This part closes the gear case of a robot vacuum's right wheel arm and carries the arm's outer pivot. Datum: the pivot axis at the case's rim; x runs rearward to the wheel axle, z outward. With the arm up, the axle is 5 mm higher than the pivot, so x rises by 4.9 degrees.

- Case: rounded outline, radius 15.5 about x = 0 and 59.1. Bosses for 2.2 mm screws at (14, ±12.2) and (50.7, ±14.2).
- Gear pins, 2 mm: x = 11.5, 25.5 and 42.3, standing 0.2 above the rim. The gears end 1.1 below it and need an end stop. At the first pin, that stop may be 4 mm across at most, to miss a gate mark.
- Axle: x = 59.1, ending at z = 2, in a 3 × 6 × 4 bush. Its own gear ends 2 below the rim.
- Pivot bore: 8.3 mm, from z = 4.7 to 7.2.
- Arm up, a spring at z = 1.1 pulls rearward with 17 N, 35 mm above the pivot.
- The arm drops 27 degrees. The stop's edge is then 11.7 mm behind the pivot and 24 above it, with a switch just over it.

Dusty; fire-resistant plastic needed. 500,000 a year.

One moulding in PC-ABS V0 can be lid, pivot and lever at once, which keeps the pins, the axle and the pivot in line with each other.

The plate is 2.2 mm thick. Bosses 1 mm high reach in to stop the gears, 5 mm across, but 4 at the first pin. Their sockets are 2.04 mm, so the pins enter freely. The axle's bush is pressed into a 10 mm boss that is closed outside, which keeps dust out.

The pivot is an 8 mm stub, 3 mm long, on a thicker root. It is cored from inside, which leaves the stub a 1.8 mm wall and keeps it round. The root is still 3.8 mm thick and may sink a little, but nothing needs it flat.

The lever reaches 36 mm, with a 2.4 mm hole for the spring's hook. It lies in the plane of the plate, so the pull bends it on edge: 17 × 20.5 ÷ 66 = 5 MPa where it leaves the case. Its rear edge meets the stop at 27 degrees and presses the switch, so neither needs a feature of its own.

The model, in OpenSCAD:

```openscad
// Right arm lid. Here the case's rim, the brief's z = 0, is at z = 15; y points down.

$fn = 96;
eps = 0.01;

DRAFT = 0.6;  // the pivot's root and its core
SMALL_CLEAR = 2.4;
SMALL_BOSS = 4.6;
PRESS = 0.06;  // interference in plastic
GEAR_PIN = [2.0, 14.0];
CASE_LID = 2.2;
PIN_BOSS = 1.0;
CASE_H = 15.0;
SLIM_BOSS = 4.0;  // the lid's boss over the smallest pinion, whose gate runs round it
WHEEL_TRAIN = [[0.5, 14, 32], [0.5, 14, 42], [0.6, 14, 42], [0.6, 14, 42]];
ARM_X = 127.5;
ARM_R = 15.5;
ARM_SCREWS = [[14.0, 12.2], [14.0, -12.2], [50.7, 14.2], [50.7, -14.2]];
STUB_D = 8.0;
LEVER_L = 36.0;
LEVER_LEAN = 7.0;
LEVER_ROOT = 9.0;
LEVER_TIP = 3.5;
TUNNEL_X = [127.1, 147.2];
TIP_BUSH = [3.0, 6.0, 4.0];

function polar(radius, angle) = radius * [cos(angle), sin(angle)];

// How far shaft k of a train lies from its motor.
function shaft(train, k) =
    k == 0 ? 0 : shaft(train, k - 1) + train[k - 1][0] * (train[k - 1][1] + train[k - 1][2]) / 2;

ARM_L = shaft(WHEEL_TRAIN, len(WHEEL_TRAIN));
ARM_PINS = [for (k = [1 : len(WHEEL_TRAIN) - 1]) shaft(WHEEL_TRAIN, k)];
TIP_BUSH_Z = CASE_H + CASE_LID - TIP_BUSH[2];
STUB_FOOT = TUNNEL_X[1] - ARM_X - 0.4;

top = CASE_H + CASE_LID;
tip = polar(LEVER_L, -90 - LEVER_LEAN);

module rod(d, z0, z1) {
    translate([0, 0, z0]) cylinder(d = d, h = z1 - z0);
}

// A drafted post, or a core pin, d across at its tip. Its root runs on by eps.
module boss(d, root, tip) {
    h = tip - root + eps;
    translate([0, 0, root - eps]) cylinder(r1 = d / 2 + h * tan(DRAFT), r2 = d / 2, h = h);
}

// A hole with a lead-in chamfer at its mouth.
module bore(d, mouth, end, lead = 0.3) {
    rotate_extrude()
        polygon([
            [0, mouth - eps], [d / 2 + lead, mouth - eps], [d / 2 + lead, mouth],
            [d / 2, mouth + lead], [d / 2, end], [0, end]
        ]);
}

// A pin with a lead-in chamfer at its tip.
module spigot(d, root, tip, lead = 0.3) {
    rotate_extrude()
        polygon([
            [0, root - eps], [d / 2, root - eps], [d / 2, tip - lead],
            [d / 2 - lead, tip], [0, tip]
        ]);
}

module arm_shape() {
    hull() {
        circle(ARM_R);
        translate([ARM_L, 0]) circle(ARM_R);
    }
}

// The lever for the spring, the stop and the drop switch.
module lever_shape() {
    hull() {
        circle(LEVER_ROOT);
        translate(tip) circle(LEVER_TIP);
    }
}

module plate() {
    translate([0, 0, CASE_H])
        linear_extrude(CASE_LID)
            difference() {
                union() {
                    arm_shape();
                    lever_shape();
                    for (at = ARM_SCREWS) translate(at) circle(d = SMALL_BOSS + 0.8);
                }
                for (at = ARM_SCREWS) translate(at) circle(d = SMALL_CLEAR);
                translate(tip) circle(d = 2.4);
            }
}

// Carries the outer pivot, and the lever for the spring, the stop and the drop switch.
module arm_lid() {
    difference() {
        union() {
            plate();
            for (x = ARM_PINS)
                translate([x, 0, 0])
                    rod(x == ARM_PINS[0] ? SLIM_BOSS : GEAR_PIN[0] + 3, CASE_H - PIN_BOSS, CASE_H + eps);
            boss(STUB_D + 4, top, STUB_FOOT);
            spigot(STUB_D, STUB_FOOT, STUB_FOOT + 3);
            translate([ARM_L, 0, 0]) rod(TIP_BUSH[1] + 4, TIP_BUSH_Z, top + 1.5);
        }

        // sockets for the gear pins
        for (x = ARM_PINS)
            translate([x, 0, 0]) bore(GEAR_PIN[0] + 0.04, CASE_H - PIN_BOSS, CASE_H + 0.4, 0.2);

        translate([ARM_L, 0, 0]) {
            bore(TIP_BUSH[1] - PRESS, TIP_BUSH_Z, top);
            rod(TIP_BUSH[0] + 1, top - eps, top + 0.3);
        }
        boss(STUB_D - 3.6, CASE_H, STUB_FOOT + 1.2);
    }
}

arm_lid();
```
